One part between a toy's loudspeaker and its lithium cell has two jobs: it keeps the speaker in its seat and closes the open side of the cell's pocket. Datum: the speaker's axis, and the tips of two screw posts as z = 0.

- Posts: 4.2 mm across, 14.5 mm to each side of the axis, for 2 × 8 tapping screws that need at least 4 mm of bite.
- Speaker: 20 mm across, its back 0.7 mm below z = 0. A foam pad 10 mm across and 1 mm thick lies on it and should be squeezed by 30 %.
- Cell cover, on the other side: an open box, 17.6 × 25.8 mm inside with walls of 1.1 mm, the short side along the line of the screws. Its lugs are 1.5 mm thick and share the screws.
- No solder joint or screw may touch the cell.
- Loads: the foam's push and a 4.6 g cell, also in a 0.9 m fall.
- 100,000 a year.

A flat plate does both jobs. The posts already stand 0.7 mm higher than the speaker, so a plate laid on them squeezes the foam by the right amount, with no boss or adjustment.

Its middle is 19.8 × 28 mm with 1.5 mm corners, the size of the cell cover over its walls. It therefore closes the pocket's whole open side, and the cell faces a smooth surface. Two arms 5.4 mm wide reach the posts, with 2.2 mm clearance holes 29 mm apart.

The plate is 1.2 mm thick. With the cover's 1.5 mm lug, that leaves 8 − 1.5 − 1.2 = 5.3 mm of screw in the post, more than the 4 mm asked. The same two screws hold cover, plate and speaker.

ABS insulates the cell from the speaker's metal. The plate is injection moulded in a simple tool with one flat side.

The part in FreeCAD (millimetres):

```python
"""Speaker holder. A plate that presses the speaker into the rear shell, through a foam pad, and shuts the cell's pocket."""

import FreeCAD as App
import Part
from FreeCAD import Vector

THIN = 1.2  # thickness of the plate
CLEAR = 2.2
SPEAKER_SCREW_X = 14.5
CELL_ROOM = (17.6, 25.8, 7.7)
CELL_WALL = 1.1

x, r = SPEAKER_SCREW_X, 5.4 / 2
slot = Part.Wire([
    Part.LineSegment(Vector(-x, -r, 0), Vector(x, -r, 0)).toShape(),
    Part.Arc(Vector(x, -r, 0), Vector(x + r, 0, 0), Vector(x, r, 0)).toShape(),
    Part.LineSegment(Vector(x, r, 0), Vector(-x, r, 0)).toShape(),
    Part.Arc(Vector(-x, r, 0), Vector(-x - r, 0, 0), Vector(-x, -r, 0)).toShape(),
])
ears = Part.Face(slot).extrude(Vector(0, 0, THIN))

width = CELL_ROOM[0] + 2 * CELL_WALL
length = CELL_ROOM[1] + 2 * CELL_WALL
plate = Part.makeBox(width, length, THIN, Vector(-width / 2, -length / 2, 0))
plate = plate.makeFillet(1.5, [e for e in plate.Edges if e.BoundBox.ZLength > THIN / 2])

holder = plate.fuse(ears).removeSplitter()
for sx in (-SPEAKER_SCREW_X, SPEAKER_SCREW_X):
    holder = holder.cut(Part.makeCylinder(CLEAR / 2, THIN + 2, Vector(sx, 0, -1)))

result = holder
Part.show(result)
```
